A palm-sized toy quadcopter needs an eye-catching cover over its electronics, which comes off by hand. Heights are from the floor, x and y from the centre of the rotor square, tail toward +x.

- It rests on four guard rims at z = 21, 18 to 18.5 mm in radius about x, y = ±24.
- Propellers of 15.8 mm radius turn on those axes; the air above them stays open.
- Two fixed 1.4 mm pegs lie along y at x = 0, z = 17.6, free from y = ±21 to ±23.1. They hold the cover.
- The board's top is at z = 19.3, from x = -20.3 to 25.6 and within y = ±20.3. An antenna rises to z = 26.6 near the centreline, from x = -15 to 9.
- It must not go on back to front.
- Highest point z = 40; mass 3 g at most.
- It must stay on, or go back on unbroken, after a 1 m fall of the 25 g aircraft.
- Yearly need: 300,000.

Gloss and a springy clip point to ABS, injection moulded in a polished tool. The wall is 0.95 mm, near the thinnest our presses fill in ABS, because mass counts.

In plan the sides follow the guards' arcs, at least 17.4 mm from the rotor axes, so the lower edge sits on the rims and leaves 1.6 mm to the blade tips. The sides lean in by 3 degrees to leave the tool.

An ear drops on each side to a peg. It is a fork with a keyhole: a 1.2 mm throat below a 1.5 mm hole. A straight push spreads each prong 0.1 mm over the 1.4 mm peg, and a slit above the hole gives the prongs length to bend. A prong 2.1 mm wide and 5.8 mm long strains by 1.5 × 2.1 × 0.1 / 5.8² = 0.9%, and ABS bears about 2% once and 1.2% time after time. A tighter throat of 0.8 mm would spread each prong 0.3 mm and strain it 2.8%, so the ears would whiten, slacken or crack; at 1.2 mm the throat is still 0.2 mm narrower than the peg. The keyholes cost two slides in the tool.

A fin inside the nose reaches down to z = 17.4, ahead of the board. Turned round, it lands on the board's tail and holds the cover 1.9 mm too high to snap.

The part in CadQuery (millimetres):

```python
"""Canopy."""

import math
import cadquery as cq

ROTOR = 24
RIM_Z = 21
DECK_Z = 17.6
POST_AT = 18
CANOPY_WALL = 0.95
CANOPY_DRAFT, CANOPY_EDGE, PANEL_DRAFT, PANEL_Z = 3, 1, 2, 31
NOSE_X, TAIL_X, LOBE_Y, FRONT_ARC, REAR_ARC = -30.6, 36.8, 22, 17.8, 18.4
EAR_Z, EAR_ROOT, EAR_TIP, EAR_HOLE, EAR_BLEND = 15.6, 5.6, 4.4, 1.5, 1.2
EAR_THROAT, EAR_THROAT_Z, EAR_MOUTH, EAR_SLIT, EAR_SLIT_Z = 1.2, 16.9, 1.9, 1.2, 22.7  # each ear is a fork: the peg wedges its prongs apart and clicks into the hole
KEY_X, KEY_Z, KEY_LONG, KEY_THICK, KEY_DRAFT = -24.5, 17.4, 2.2, 1, 0.6  # on a canopy turned end for end this fin meets the board's tail
CHIN_Z, CHIN_X, CHIN_ROOT, CHIN_TIP = 18.6, -28, 8.6, 7
TAIL_STEP = [(28.4, RIM_Z), (29.4, 23), (39, 26)]  # the lower edge rises under the tail
TAIL_BEVEL_AT, TAIL_BEVEL = (35.1, 0, 30.4), 50
CHEEKS, CHEEK_DROP = [(-29, 5.8, 0.5), (-23.7, 6.7, 0.4)], 1  # a ledge on each side of the nose
DECK_HALF, DECK_DROOP = 25, 3.4
ROOF = [  # x, height of the spine, height of the deck beside it, half width of the hump
    (-33, 24.4, 22.6, 6), (-27, 26.8, 23.6, 6), (-21, 28.5, 24.6, 6), (-15, 30, 25.4, 6.2), (-9, 31.3, 26.1, 6.6),
    (-3, 32.2, 26.6, 6.9), (3, 32.7, 26.7, 7), (9, 32.7, 26.3, 6.9), (15, 32, 25.5, 6.6), (21, 30.7, 24.8, 6.1),
    (27, 29.7, 24.8, 5.6), (33, 30, 25.8, 5.2), (39, 31, 27, 5)]
PANELS = {  # raised panels: right half of the outline as (x, y, corner radius), rise, edge radius
    "shoulder": ([(-20, 3, 0.5), (-10, 8.2, 20), (9.5, 8.2, 8), (16, 3, 0.5)], 0.2, 0),
    "hood": ([(-17, 3, 0.5), (-9, 6.2, 20), (6.2, 6.7, 0.5), (4.8, 4, 3), (7.4, 0, 4)], 0.5, 0),
    "arrow": ([(3, 5.8, 0.5), (6, 5.8, 1), (12, 1.6, 4), (15, 0, 0.6)], 0.3, 0),
    "collar": ([(-11, 4, 0.5), (2.4, 3.3, 3.2)], 0.85, 0.3),
    "cockpit": ([(-22.9, 0, 4), (-20.8, 5.1, 4.4), (-1.7, 2.9, 2.7)], 1.7, 1.3),
    "cowl": ([(15.6, 0, 1.2), (11.8, 3.2, 1.2), (14.6, 4.7, 2), (23.4, 4, 2), (26, 0, 3)], 0.7, 0.5),
    "tail deck": ([(22, 3.2, 0.4), (34.6, 1.9, 0.4)], 0.25, 0),
    "fin": ([(28.8, 1.3, 0.7), (35, 1, 0.7)], 0.9, 0.4)}
HOOD_NOTCH_R = 1  # the hollow under the hood turns its two rear notches more tightly than the outside
GROOVES = [((-11.2, 0, 33.1), (-6.2, 0, 34), 1), ((16, 0, 35.6), (24.5, 0, 33.8), 3.4)]  # on the cockpit and the cowl: from, to, radius
FIN_CORE = ((29.8, 0, 28.4), (33.8, 0, 28.8), 0.8)  # a groove under the fin
DIMPLES = [((10.8, 0, 33.7), 1.2), ((-11, 0, 32.5), 0.6)]  # on the arrow and in the cockpit's groove: centre, radius
KNOB_AT, KNOB_R = (13.7, 0, 31.6), 1.4  # at the arrow's point
POD_AT, POD_TILT, POD_EDGE, POD_BLEND = (0, 14.5, 27.3), 9, 2.2, 1
POD_ROWS = [(-4.5, 14, 14.6), (0, 9, 12)]  # height, width, length
BLISTER_WIDE, BLISTER_LONG, BLISTER_HIGH = 5.4, 9.1, 0.7
BLISTER_DRAFT, BLISTER_ROOT = 15, 0.1  # its flank runs on down into the pod's round


def lean(height, angle):
    return height * math.tan(math.radians(angle))


def outline(half, inset, z):
    """A symmetric outline at height z from the corners (x, y, radius) of its right half, nose first, moved in by inset."""
    corners, arcs = half + [(x, -y, r) for x, y, r in half[::-1] if y], []
    for before, (x, y, radius), after in zip(corners[-1:] + corners, corners, corners[1:] + corners):
        into = cq.Vector(x - before[0], y - before[1], 0).normalized()
        out = cq.Vector(after[0] - x, after[1] - y, 0).normalized()
        move = (into + out) * (inset / (1 + into.dot(out)))
        corner = cq.Vector(x + move.y, y - move.x, z)
        leg = max(radius + math.copysign(1, into.cross(out).z) * inset, 0.2) * math.tan(into.getAngle(out) / 2)
        arcs.append(cq.Edge.makeTangentArc(corner - into * leg, into, corner + out * leg))
    edges = []
    for arc, following in zip(arcs, arcs[1:] + arcs):
        edges += [arc, cq.Edge.makeLine(arc.endPoint(), following.startPoint())]
    return cq.Wire.assembleEdges(edges)


def drafted(half, level, low, high, angle, inset=0.0):
    """A prism of that outline, true to size at the level, that narrows upward."""
    rows = [outline(half, inset + lean(z - level, angle), z) for z in (low, high)]
    return cq.Workplane(obj=cq.Solid.makeLoft(rows, True))


def hollow(side, radius, first, last):
    """The corner of an outline that follows the front (-1) or rear (1) right ring from one angle to another."""
    middle, far = math.radians(first + last) / 2, radius / math.cos(math.radians(last - first) / 2)
    return side * (ROTOR - far * math.sin(middle)), ROTOR - far * math.cos(middle), radius


CANOPY_PLAN = [(NOSE_X, 0, 16), (-29.4, 5.3, 2), hollow(-1, FRONT_ARC, 8, 62), (-4.9, LOBE_Y, 7), (4.9, LOBE_Y, 7), hollow(1, REAR_ARC, 9, 68), (TAIL_X, 3.2, 1.8)]


def roof_section(x, spine, deck, hump, wall):
    """The roof across the canopy at x: a hump that blends into a drooping deck, closed far below."""
    def height(y):
        return deck - DECK_DROOP * (y / DECK_HALF) ** 2 + (spine - deck) * math.exp(-abs(y / hump) ** 3)

    foot, points = 1.75 * hump, []
    half = [foot * k / 7 for k in range(8)] + [foot + (DECK_HALF - foot) * k for k in (0.15, 0.38, 0.67, 1)]
    for y in [-y for y in half[:0:-1]] + half:
        slope = math.atan2(height(y + 0.01) - height(y - 0.01), 0.02)
        points.append(cq.Vector(x, y + wall * math.sin(slope), height(y) - wall * math.cos(slope)))
    corners = [points[-1], cq.Vector(x, DECK_HALF, 5), cq.Vector(x, -DECK_HALF, 5), points[0]]
    top = cq.Edge.makeSpline(points, parameters=[float(k) for k in range(len(points))])
    return cq.Wire.assembleEdges([top, *map(cq.Edge.makeLine, corners, corners[1:])])


def roof(wall=0.0):
    """All that lies under the roof, or under a skin that far inside it (negative: outside)."""
    return cq.Workplane(obj=cq.Solid.makeLoft([roof_section(*row, wall) for row in ROOF]))


def panel(half, rise, edge, wall=0.0):
    """A raised panel that follows the roof, or the room under it."""
    part = drafted(half, PANEL_Z, RIM_Z + 1, PANEL_Z + 5, PANEL_DRAFT, wall).intersect(roof(wall - rise))
    if edge > wall:
        part = part.faces(">Z").edges().fillet(edge - wall)
    return part


def groove(start, end, radius):
    """What a ball leaves that rolls from start to end along the spine."""
    way = cq.Vector(*end) - cq.Vector(*start)
    long, s = way.Length, radius * math.sqrt(0.5)
    return (
        cq.Workplane(cq.Plane(origin=start, xDir=way, normal=(0, -1, 0)))
        .moveTo(-radius, 0)
        .threePointArc((-s, s), (0, radius))
        .lineTo(long, radius)
        .threePointArc((long + s, s), (long + radius, 0))
        .close()
        .revolve(360, (0, 0, 0), (1, 0, 0))
    )


def pods(wall=0.0):
    """The two side pods with their oval blisters, or the room inside them."""
    (low, low_wide, low_long), (high, high_wide, high_long) = POD_ROWS
    pod = (
        cq.Workplane("XY", origin=(0, 0, low - wall))
        .slot2D(low_long - 1.6 * wall, low_wide - 1.6 * wall, 90)
        .workplane(offset=high - low)
        .slot2D(high_long - 1.6 * wall, high_wide - 1.6 * wall, 90)
        .loft()
        .faces(">Z").edges().fillet(POD_EDGE - wall)
    )
    if not wall:
        spread = 2 * lean(BLISTER_ROOT, BLISTER_DRAFT)
        blister = (
            cq.Workplane("XY", origin=(0, 0, -BLISTER_ROOT))
            .slot2D(BLISTER_LONG + spread, BLISTER_WIDE + spread, 90)
            .extrude(BLISTER_ROOT + BLISTER_HIGH, taper=BLISTER_DRAFT)
        )
        pod = pod.union(blister).faces(">Z").edges().fillet(BLISTER_HIGH - 0.1)
    pod = pod.rotate((0, 0, 0), (1, 0, 0), -POD_TILT).translate(POD_AT)
    return pod.union(pod.rotate((0, 0, 0), (0, 0, 1), 180))


def tail_bevel(wall=0.0):
    """All that the bevel takes off the tail."""
    return (
        cq.Workplane("XY", origin=(0, 0, -wall))
        .rect(100, 100)
        .extrude(50)
        .rotate((0, 0, 0), (0, 1, 0), TAIL_BEVEL)
        .translate(TAIL_BEVEL_AT)
    )


def canopy_skin():
    """The canopy's outside as one solid, its sides running on below the rim."""
    shell = (
        drafted(CANOPY_PLAN, RIM_Z, EAR_Z - 1, PANEL_Z + 4, CANOPY_DRAFT)
        .intersect(roof())
        .faces(">Z").edges().fillet(CANOPY_EDGE)
    )
    side_pods = pods()

    def on_both(edge):
        """Whether an edge runs where the pods meet the roof."""
        middle = cq.Vertex.makeVertex(*edge.positionAt(0.5).toTuple())
        return max(middle.distance(shell.val()), middle.distance(side_pods.val())) < 1e-3

    skin = shell.union(side_pods).edges().filter(on_both).fillet(POD_BLEND)
    for sizes in PANELS.values():
        skin = skin.union(panel(*sizes))
    skin = skin.union(drafted(CHEEKS, RIM_Z, RIM_Z - 1, PANEL_Z, CANOPY_DRAFT).intersect(roof(CHEEK_DROP)))
    skin = skin.cut(tail_bevel())
    for sizes in GROOVES:
        skin = skin.cut(groove(*sizes))
    for centre, radius in DIMPLES:
        skin = skin.cut(cq.Workplane("XY").sphere(radius).rotate((0, 0, 0), (0, 1, 0), -90).translate(centre))
    return skin.union(cq.Workplane("XY").sphere(KNOB_R).rotate((0, 0, 0), (0, 1, 0), 90).translate(KNOB_AT))


def canopy_key():
    spread = 2 * lean(PANEL_Z - KEY_Z, KEY_DRAFT)
    return (
        cq.Workplane("XY", origin=(KEY_X, 0, KEY_Z))
        .rect(KEY_LONG, KEY_THICK)
        .workplane(offset=PANEL_Z - KEY_Z)
        .rect(KEY_LONG + spread, KEY_THICK + spread)
        .loft(ruled=True)
    )


def canopy_room():
    """The inside follows the roof and its larger panels; the key hangs into it."""
    half, *rise_and_edge = PANELS["hood"]
    hood = [(x, y, min(radius, HOOD_NOTCH_R) if x > 0 and y else radius) for x, y, radius in half]
    return (
        drafted(CANOPY_PLAN, RIM_Z, EAR_Z - 2, PANEL_Z + 4, CANOPY_DRAFT, CANOPY_WALL)
        .intersect(roof(CANOPY_WALL))
        .cut(tail_bevel(CANOPY_WALL))
        .union(panel(hood, *rise_and_edge, CANOPY_WALL))
        .union(panel(*PANELS["cockpit"], CANOPY_WALL + 0.3))
        .union(pods(CANOPY_WALL))
        .union(groove(*FIN_CORE))
        .cut(canopy_key())
    )


def under_canopy(reach=45):
    """All below the canopy's lower edge: it lies on the rims, drops between them as a chin, a key and two ears, and rises under the tail."""
    under = (
        cq.Workplane("XZ")
        .polyline([(-reach, 0), (reach + 5, 0), (reach + 5, TAIL_STEP[-1][1]), *TAIL_STEP[::-1], (-reach, RIM_Z)])
        .close()
        .extrude(reach, both=True)
    )
    # the ears are rounded at tip and root, the chin at its tip only
    ear = (POST_AT, EAR_Z, EAR_ROOT, EAR_TIP, RIM_Z + 0.5)
    chin = (-CHIN_X, CHIN_Z, CHIN_ROOT, CHIN_TIP, RIM_Z - 0.5)
    for turn, sizes in [(0, ear), (180, ear), (90, chin)]:
        start, z, root, tip, round_to = sizes
        half = [(tip / 2, z), (root / 2, RIM_Z), (root, RIM_Z), (root, RIM_Z + 1)]
        tab = (
            cq.Sketch()
            .polygon([*half, *[(-x, y) for x, y in half[::-1]], half[0]])
            .vertices(cq.selectors.BoxSelector((-0.75 * root, z - 1, -1), (0.75 * root, round_to, 1)))
            .fillet(EAR_BLEND)
        )
        under = under.cut(
            cq.Workplane("XZ", origin=(0, start, 0))
            .placeSketch(tab)
            .extrude(start - reach)
            .rotate((0, 0, 0), (0, 0, 1), turn)
        )
    return under.cut(canopy_key())


def peg_holes():
    """The keyhole in each ear: a mouth, a throat narrower than the peg, the hole, and a slit that lets the prongs spring."""
    slit_top = EAR_SLIT_Z - EAR_SLIT / 2
    half = [(EAR_MOUTH / 2, EAR_Z - 0.1), (EAR_THROAT / 2, EAR_THROAT_Z), (EAR_SLIT / 2, DECK_Z), (EAR_SLIT / 2, slit_top)]
    profile = (
        cq.Sketch()
        .polygon([*half, *[(-x, z) for x, z in half[::-1]], half[0]])
        .push([(0, DECK_Z)])
        .circle(EAR_HOLE / 2)
        .reset()
        .push([(0, slit_top)])
        .circle(EAR_SLIT / 2)
        .reset()
        .clean()
    )
    keyhole = cq.Workplane("XZ", origin=(0, LOBE_Y - 2, 0)).placeSketch(profile).extrude(-6)
    return keyhole.union(keyhole.rotate((0, 0, 0), (0, 0, 1), 180))


def make_canopy():
    return canopy_skin().cut(canopy_room()).cut(under_canopy()).cut(peg_holes())


result = make_canopy()
```
